- 100,000 a year, for the lower left corner of a small drone's nose.
- It shows the light of an LED inside the hull as a bright patch outside, and closes the opening.
- Datum: x right, y to the nose, z up from the floor, in mm.
- Outside face: flat, through (-29.3, 79.6) and (-20, 82.9) at z 50.4, leaning inward by 10° toward the bottom. The hull wall is 1.1 thick.
- A hole of Ø2.5 runs through the wall along y at x -25.3, z 43.4.
- The LED, 2 × 1.25, looks forward on that axis from y 74.7.
- Room on the face: x -20 to -27.5, from z 50 down to the edge where the hull's chin slopes away. This edge runs from z 42.4 at x -20 to z 39.7 at x -27.5.
- No load beyond handling and the odd bump; used outdoors.

On the hole's axis the outside face is at y 79.7, 5 mm ahead of the LED. A plain window would leave most of the light inside the hull, so the lens carries its own light pipe.

Both are one PC moulding. The pipe is about 2.3 mm in diameter at the pad and tapers to about 2.2 mm. That lets it enter the 2.5 mm hole and release from the mould. It ends at y 75, 0.3 mm before the LED, so the two never press on each other.

Outside, a pad of about 5 × 4.4 mm spreads the light and covers the hole. Its back follows the sloping face, so it lies flat on the hull. Its lower inner corner misses the room, though: it passes the chin's edge by just under 0.1 mm. This corner must be rounded by 2 mm in plan instead of 1.2, which brings it a good 0.1 mm inside the edge and still covers the hole. It is 1.2 mm thick, with its outer edges rounded by 0.4 mm so that it does not catch in a pouch.

The pipe also places the lens on the hull. The slant of the pad's back keeps the lens from turning far, but the pipe is round and has almost 0.2 mm of play in the hole, so the pad can still lie flat up to about 20° out of true. It is therefore set straight as it is glued on.

The part in CadQuery (millimetres):

```python
"""Lower lens left."""

import math
import cadquery as cq

DRAFT = 1.0
DEEP_DRAFT = 0.6  # on deep walls, posts and bores
SPLIT_Z = 50.4
CHEEK_FACET, LOWER_LEAN = ((29.3, 79.6), (20, 82.9)), 10  # the nose's corners, which carry the lenses
NOSE_LAMP_X = 25.3
PIPE_Y = 75
LOWER_LENS, LOWER_PIPE = [(22.4, 41), (27, 41), (27.7, 45.4), (22.4, 45.4)], (NOSE_LAMP_X, 43.4)
LOWER_R, UPPER_R = 1.2, 1.4
LENS_H, PIPE_D = 1.2, 2.4


def lean(depth, draft=DRAFT):
    return abs(depth) * math.tan(math.radians(draft))


FRONT = cq.Plane((0, 0, 0), (-1, 0, 0), (0, 1, 0))  # seen from ahead: the plane's x is the craft's left, its y is up

# The face of the nose under the lens, on the craft's left
(x0, y0), (x1, y1) = CHEEK_FACET
width = math.hypot(x1 - x0, y1 - y0)
lens_face = cq.Plane(
    origin=(-x0, y0, SPLIT_Z),
    xDir=(x0 - x1, y1 - y0, 0),
    normal=((y0 - y1) / width, (x0 - x1) / width, -math.tan(math.radians(LOWER_LEAN))),
)

# A lens that lies on the corner of the nose
profile = (
    cq.Sketch()
    .polygon(LOWER_LENS + LOWER_LENS[:1])
    .vertices("<Y")
    .fillet(LOWER_R)
    .reset()
    .vertices(">Y")
    .fillet(UPPER_R)
    .reset()
)
layer = cq.Workplane(lens_face).rect(100, 100).extrude(LENS_H)
lens = (
    cq.Workplane(FRONT)
    .workplane(offset=74)
    .placeSketch(profile)
    .extrude(10, taper=DRAFT)
    .intersect(layer)
)
lens = lens.faces(cq.selectors.DirectionMinMaxSelector(lens_face.zDir, True)).edges().fillet(0.4)

# A light pipe through the wall to its LED
x, z = LOWER_PIPE
pipe_h = 83 - PIPE_Y
pipe = cq.Workplane(
    obj=cq.Solid.makeCone(
        PIPE_D / 2,
        PIPE_D / 2 - lean(pipe_h, DEEP_DRAFT),
        pipe_h,
        cq.Vector(-x, 83, z),
        cq.Vector(0, -1, 0),
    )
)
beyond = cq.Workplane(lens_face).workplane(offset=LENS_H / 2).rect(100, 100).extrude(20)

result = lens.union(pipe.cut(beyond))
```
